Chips and coolant must be kept out of the underside of a rotary table's tilting head. The head's belly is a cylinder of 96 mm radius about the tilt axis, smooth for 73 mm to each side of the middle. Its lowest point has an opening about 100 mm across, where the spindle's retaining plate is reached. A second hole, 30 mm across, runs into its front edge, with its far edge 46° from the lowest point.

Close both, but leave the spindle's 28 mm through bore usable from below, for long bars and for knocking out centres. Stay within 60° of the lowest point: an oil nipple sits just beyond on one side and a rib on the other.

The head swings 90° in a cradle of 103 mm radius, so everything on the belly, fixings included, has less than 7 mm of height. Fitters remove the cover for service. It carries no load. We need 300 a year.

A single sheet rolled to the belly's radius closes both openings and takes little height. It is DC01, a soft steel that rolls easily, 1.5 mm thick. The blank is laser cut, rolled, tumbled and blackened.

It spans 58° to each side of the lowest point. That covers the front hole, which ends at 46°, with about 20 mm to spare, and leaves about 4 mm to the oil nipple. The width of 140 mm overlaps the large opening by 20 mm on each side and stays on the smooth part of the belly.

Four M5 button-head screws hold it near the corners, at 53° and 63 mm from the middle, clear of both openings. Sheet and heads together stand 1.5 + 2.75 = 4.25 mm high, which leaves 2.75 mm to the cradle. The screw holes are 6 mm, to allow for spread in the rolled radius.

A 30 mm hole in the middle keeps the 28 mm spindle bore open. The cover is symmetrical, so it fits either way round.

The model, in CadQuery:

```python
"""Curved cover."""

from math import cos, radians, sin
import cadquery as cq

BELLY_R = 96
GUARD_X, GUARD_T, GUARD_ANGLE, GUARD_HOLE = 70, 1.5, 58, 30


def polar(r, angle):
    return r * cos(radians(angle)), r * sin(radians(angle))


GUARD_SCREWS = [(x, a) for x in (7 - GUARD_X, GUARD_X - 7) for a in (5 - GUARD_ANGLE, GUARD_ANGLE - 5)]
GUARD_R = BELLY_R + GUARD_T

cover = (
    cq.Workplane("YZ")
    .moveTo(*polar(BELLY_R, -90 - GUARD_ANGLE))
    .threePointArc((0, -BELLY_R), polar(BELLY_R, -90 + GUARD_ANGLE))
    .lineTo(*polar(GUARD_R, -90 + GUARD_ANGLE))
    .threePointArc((0, -GUARD_R), polar(GUARD_R, -90 - GUARD_ANGLE))
    .close()
    .extrude(GUARD_X, both=True)
)

cover = cover.cut(cq.Workplane("XY").circle(GUARD_HOLE / 2).extrude(-GUARD_R - 1))
for x, a in GUARD_SCREWS:
    screw = cq.Workplane("XY").center(x, 0).circle(6 / 2).extrude(-GUARD_R - 1)
    cover = cover.cut(screw.rotate((0, 0, 0), (1, 0, 0), a))

result = cover
```
